Background: a swimming inspection robot carries its main controller in a watertight box on a shelf, and this is the box without its lid.

Requirements:
- Holds a board 55 x 53 mm with screw holes 48 x 46 mm apart, put in from above.
- A flat lid closes it. A small computer, 40 x 40 mm, hangs from the lid and reaches 14 mm below the rim.
- The shelf has screw holes at (±34, ±33) mm from the box's middle.
- Nine M10 x 1 fittings: three in the left wall, two each in the right, front and rear. Each needs a flat seat with 6.5 mm of wall, room for a 14 mm nut inside, and 22 mm to its neighbour for a spanner. Two of them, a capped socket on the right and a relief valve at the rear, are twisted by hand in use; their shanks have flats 8.8 mm apart, which the wall must hold.
- A leak probe 3 mm thick lies on the floor and must get wet before the board does, also when the robot climbs an upright pile, with the box's front or rear wall lowest.
- Outside pressure 0.1 MPa; one test at 0.15 MPa.
- 5 a year.

Nine thick seats, eight bosses and an inward rim would be awkward to mill from solid, and five a year don't justify a mould. I print the box in PA12, mill the rim, groove and seats, and paint it.

It is 80 x 78 x 74 mm. The rim reaches 12 mm inward to hold twelve M3 inserts outside the O-ring groove, and leaves a mouth of 56 x 54 mm, which the board just passes. Small ribs stand 1 mm out beside the eight inserts along the sides.

The height comes from the stack. The board stands on 12 mm studs, 8 mm over the inner floor, so the probe lies below it while the robot is level. On a pile one probe in mid-floor is not enough: the board's edge is 8.5 mm from the front and rear walls, and can get wet first. Two probes are needed, one on the floor against each of these walls; they are 5 mm wide and fit beside the board. The side fittings sit at 52 mm, and their nuts end at 59, under the computer at 60.

Walls and floor are 4 mm. The largest panels, about 70 mm across, see some 9 MPa at depth and 14 in the test, against roughly 45 for the nylon.

CAD program (FreeCAD, mm):

```python
"""Control box."""

import math
import FreeCAD as App
import Part
from FreeCAD import Vector

BOTH = (-1, 1)
X, Y, Z = Vector(1, 0, 0), Vector(0, 1, 0), Vector(0, 0, 1)
PILOT = {2.2: 1.7, 2.9: 2.3}
INSERT_L = {3: 6, 4: 8}  # heat-set inserts, in holes 1 mm over the thread
BOX_RIM_H = 10
BOX_R = 1.5
WIDE_RIM = 12
RIM_SCREW = 4.5
MOUTH_R = 3
GROOVE_W = 2.7
GROOVE_DEPTH = 1.5
GROOVE_LAND = 1.2
BOSS_D, BOSS_H, BOSS_PILOT = 8, 12, 9
PORT_HOLE = 10.3
PORT_SHANK = 12
PORT_L = 6.5
PORT_HEAD = 16
PORT_NUT = (14, 3)
PORT_FLATS, PORT_FLAT_PLAY = 8.8, 0.1  # across the shank of each socket, switch and valve, and in its hole
CONTROL = (80, 78, 74)
CONTROL_WALL = 4
CONTROL_PORT_Z, CONTROL_SIDE_PORTS, CONTROL_FRONT_PORTS = 52, (-21, 1, 23), (-20, 22)
CONTROL_REAR_PORT = (15, 30)  # to each side, and height
CONTROL_BOARD_HOLES = (48, 46)


def grid(a, b, centre=(0, 0)):
    """The four corners of a hole pattern a x b."""
    return [(centre[0] + i * a / 2, centre[1] + j * b / 2) for i in BOTH for j in BOTH]


def level(points, z):
    return [Vector(x, y, z) for x, y in points]


def rim_holes(size, across, along, centre=0):
    """Lid screws round a box: so many along each pair of sides, corners included."""
    w, d = size[0] - 2 * RIM_SCREW, size[1] - 2 * RIM_SCREW
    return [(w * (i / (across - 1) - 0.5), centre + d * (j / (along - 1) - 0.5)) for i in range(across) for j in range(along) if i in (0, across - 1) or j in (0, along - 1)]


def mouth_of(size, rim, r=MOUTH_R):
    return size[0] - 2 * rim, size[1] - 2 * rim, r


def grown(shape, by):
    """Width, length and corner radius of a rounded rectangle, so much further out."""
    return shape[0] + 2 * by, shape[1] + 2 * by, shape[2] + by


CONTROL_FEET = grid(CONTROL[0] - 12, CONTROL[1] - 12)
CONTROL_RIM = rim_holes(CONTROL, 4, 4)
CONTROL_MOUTH = mouth_of(CONTROL, WIDE_RIM)


def rounded_block(shape, z, height):
    """A block on a rounded rectangle, from z up."""
    w, d, r = shape
    block = Part.makeBox(w, d, height, Vector(-w / 2, -d / 2, z))
    upright = [e for e in block.Edges if e.BoundBox.ZLength > height / 2]
    return block.makeFillet(r, upright)


def bosses(points, way, d, length):
    return [Part.makeCylinder(d / 2, length, p, way) for p in points]


def insert_holes(points, way, m):
    return bosses(points, way, m + 1, INSERT_L[m] + 2)


def seal_groove(mouth, top):
    z = top - GROOVE_DEPTH
    outside = rounded_block(grown(mouth, GROOVE_LAND + GROOVE_W), z, GROOVE_DEPTH)
    inside = rounded_block(grown(mouth, GROOVE_LAND), z, GROOVE_DEPTH)
    return outside.cut(inside)


def port(point, way, piece="Signal penetrator"):
    """A fitting in a wall: its place on the outside, its way out."""
    return Vector(*point), way, piece


def is_twisted(piece):
    """A hand turns a sleeve, knob or cap on these fittings, so flats hold them in the wall."""
    return piece.endswith(("socket", "switch", "valve"))


def port_hole(point, way, piece):
    hole = Part.makeCylinder(PORT_HOLE / 2, PORT_L, point, -way)
    if is_twisted(piece):
        flats = PORT_FLATS + PORT_FLAT_PLAY
        corner = point - Vector(PORT_HEAD / 2, PORT_HEAD / 2, flats / 2)
        hole = hole.common(Part.makeBox(PORT_HEAD, PORT_HEAD, flats, corner))
    return hole


def open_box(size, mouth, wall, floor):
    """Walls, floor and the rim that takes the O-ring and the lid's inserts."""
    w, d, h = size
    box = rounded_block((w, d, BOX_R), 0, h)
    box = box.cut(Part.makeBox(w - 2 * wall, d - 2 * wall, h - BOX_RIM_H - floor, Vector(wall - w / 2, wall - d / 2, floor)))
    box = box.cut(rounded_block(mouth, h - BOX_RIM_H, BOX_RIM_H))
    return box.cut(seal_groove(mouth, h))


CONTROL_PORTS = {
    **{name: port((-CONTROL[0] / 2, y, CONTROL_PORT_Z), -X) for name, y in zip(("sensors", "left", "link"), CONTROL_SIDE_PORTS)},
    "right": port((CONTROL[0] / 2, CONTROL_SIDE_PORTS[1], CONTROL_PORT_Z), X),
    "tether": port((CONTROL[0] / 2, CONTROL_SIDE_PORTS[2], CONTROL_PORT_Z), X, "Capped socket"),
    **{name: port((x, -CONTROL[1] / 2, CONTROL_PORT_Z - 3), -Y) for name, x in zip(("switch", "camera"), CONTROL_FRONT_PORTS)},
    "battery": port((-CONTROL_REAR_PORT[0], CONTROL[1] / 2, CONTROL_REAR_PORT[1]), Y),
    "relief": port((CONTROL_REAR_PORT[0], CONTROL[1] / 2, CONTROL_REAR_PORT[1]), Y, "Relief valve")}

w, d, h = CONTROL
studs = grid(*CONTROL_BOARD_HOLES)
box = open_box(CONTROL, CONTROL_MOUTH, CONTROL_WALL, CONTROL_WALL)

ribs = {(math.copysign(w / 2 - 1, x), y) for x, y in CONTROL_RIM if abs(y) < d / 4} | {(x, math.copysign(d / 2 - 1, y)) for x, y in CONTROL_RIM if abs(x) < w / 4}
added = bosses(level(sorted(ribs), h), -Z, 4, BOX_RIM_H)
added += bosses(level(CONTROL_FEET, 0), Z, BOSS_D + 1, BOSS_H - 1)
added += bosses(level(studs, 0), Z, BOSS_D - 1, BOSS_H)

holes = insert_holes(level(CONTROL_RIM, h), -Z, 3)
holes += bosses(level(CONTROL_FEET, 0), Z, PILOT[2.9], BOSS_PILOT - 1)
holes += bosses(level(studs, BOSS_H), -Z, PILOT[2.9], BOSS_PILOT)

# A pad, a hole and room for the nut of each fitting
for point, way, piece in CONTROL_PORTS.values():
    added += bosses([point], -way, PORT_HEAD + 1, PORT_L)
    holes.append(port_hole(point, way, piece))
    holes += bosses([point - way * PORT_L], -way, PORT_NUT[0] + 1, PORT_SHANK - PORT_L)

box = box.multiFuse(added).removeSplitter()
box = box.cut(holes).removeSplitter()

result = box
Part.show(result)
```
